At the foot of a lift column, a plate has to hold the belt's drive unit. Take the drive's axis as origin, x across and z up.

The drive sits in a sleeve 78 in diameter that passes through the plate; behind the plate it has a 106 flange with six M5 clearance holes on a 93 circle, the first at 30°. Two upright brackets, 12 thick at x ±70, carry the plate on their rear edges and have M6 threads 17 deep at z −30 and 50. Also fixed here are a rear cover (M4 at x ±50, z 72, from behind) and a cable post on the front (M4 at x 4.5, z 70 and 100).

The column is 220 wide inside and its floor lies at z −70. The belt lifts with up to 1800 N. Each of its two strands is tensioned to as much, so that neither goes slack, and together they pull the drive upward with 3600 N, 23 in front of the plate. The drive's torque peaks at 110 N m. We build 100 columns a year.

Everything that mates here is flat, so the plate is laser cut from 10 mm 6061 and its holes are drilled in a jig. It measures 160 × 170, from z −60 to 110, which covers both brackets and the cable post and stays 10 off the floor.

Only the sleeve's hole needs more: a laser is no truer than a few tenths in 10 mm plate, so the hole is cut 2 mm small and then bored to 78.2, a close slip fit. Outside it 4.9 mm of metal remains before the M5 threads, which go right through the 10 mm.

Four countersunk M6 screws hold the plate to the brackets. Each lies 80.6 from the middle of their pattern, so 110 N m puts 341 N on each, and the belt adds 900 N. The belt's 23 mm offset gives 83 N m of tilt, about 520 N a screw over their 80 mm height. All of that is light work for M6. The cover and post screws get plain M4 through threads.

CAD program (FreeCAD, mm):

```python
"""Drive plate. Here z counts from the ground, and the drive's axis lies at x 0, z 330; y runs to the rear, and the plate's front face lies at y 28."""

import math
import FreeCAD as App
import Part
from FreeCAD import Vector

Y = Vector(0, 1, 0)
SIDES = (1, -1)
CLEAR = {2: 2.4, 2.5: 2.9, 3: 3.4, 4: 4.5, 5: 5.5, 6: 6.6, 8: 9}  # ISO 273, medium
SUNK_HEAD = 2.24  # ISO 10642, in diameters

LARGE_D = 70
LINK_WALL = 4
LARGE_SKIN = LARGE_D / 2 + LINK_WALL
DECK_Z, FOOT_T = 250, 10
FOOT_Z = DECK_Z + FOOT_T
SPINE_HALF = 80
REAR_SCREWS = [(s * 50, 402) for s in SIDES]
GUSSET_X = 70
GUSSET_SCREWS = (300, 380)
DRIVE_Z, DRIVE_PLATE_Y, DRIVE_PLATE_T, DRIVE_PLATE_TOP = 330, 28, 10, 440
SLEEVE_CIRCLE = 93
CHAIN_POST_X = 4.5


def drillings(spots, along, d, depth):
    """Like holes."""
    return [Part.makeCylinder(d / 2, depth + 0.3, spot - along * 0.3, along) for spot in spots]


def sunk(spots, along, thread, depth):
    head_r = SUNK_HEAD * thread / 2 + 0.3
    return [hole.fuse(Part.makeCone(head_r, 0, head_r, spot - along * 0.3, along))
            for spot, hole in zip(spots, drillings(spots, along, CLEAR[thread], depth))]


def polar(r, angle, z=0):
    return Vector(r * math.cos(math.radians(angle)), r * math.sin(math.radians(angle)), z)


def circle_of(r, count, z, start=0):
    return [polar(r, start + 360 * k / count, z) for k in range(count)]


def drive_plate_screws():
    return sunk([Vector(s * GUSSET_X, DRIVE_PLATE_Y + DRIVE_PLATE_T, z) for s in SIDES for z in GUSSET_SCREWS], -Y, 6, DRIVE_PLATE_T)


def chain_post_screws():
    return [(CHAIN_POST_X, DRIVE_PLATE_TOP - z) for z in (10, 40)]


def drive_plate_holes():
    back = DRIVE_PLATE_Y + DRIVE_PLATE_T
    small = [Vector(x, back, z) for x, z in REAR_SCREWS + chain_post_screws()]
    return (drive_plate_screws() + drillings([Vector(p.x, back, DRIVE_Z + p.y) for p in circle_of(SLEEVE_CIRCLE / 2, 6, 0, 30)], -Y, 5, DRIVE_PLATE_T)
            + drillings(small, -Y, 4, DRIVE_PLATE_T))


plate = Part.makeBox(2 * SPINE_HALF, DRIVE_PLATE_T, DRIVE_PLATE_TOP - FOOT_Z - 10, Vector(-SPINE_HALF, DRIVE_PLATE_Y, FOOT_Z + 10))
plate = plate.makeFillet(6, [e for e in plate.Edges if e.BoundBox.YLength > DRIVE_PLATE_T / 2])
plate = plate.cut(Part.makeCylinder(LARGE_SKIN + 0.1, DRIVE_PLATE_T, Vector(0, DRIVE_PLATE_Y, DRIVE_Z), Y))
plate = plate.cut(drive_plate_holes())

result = plate
Part.show(result)
```
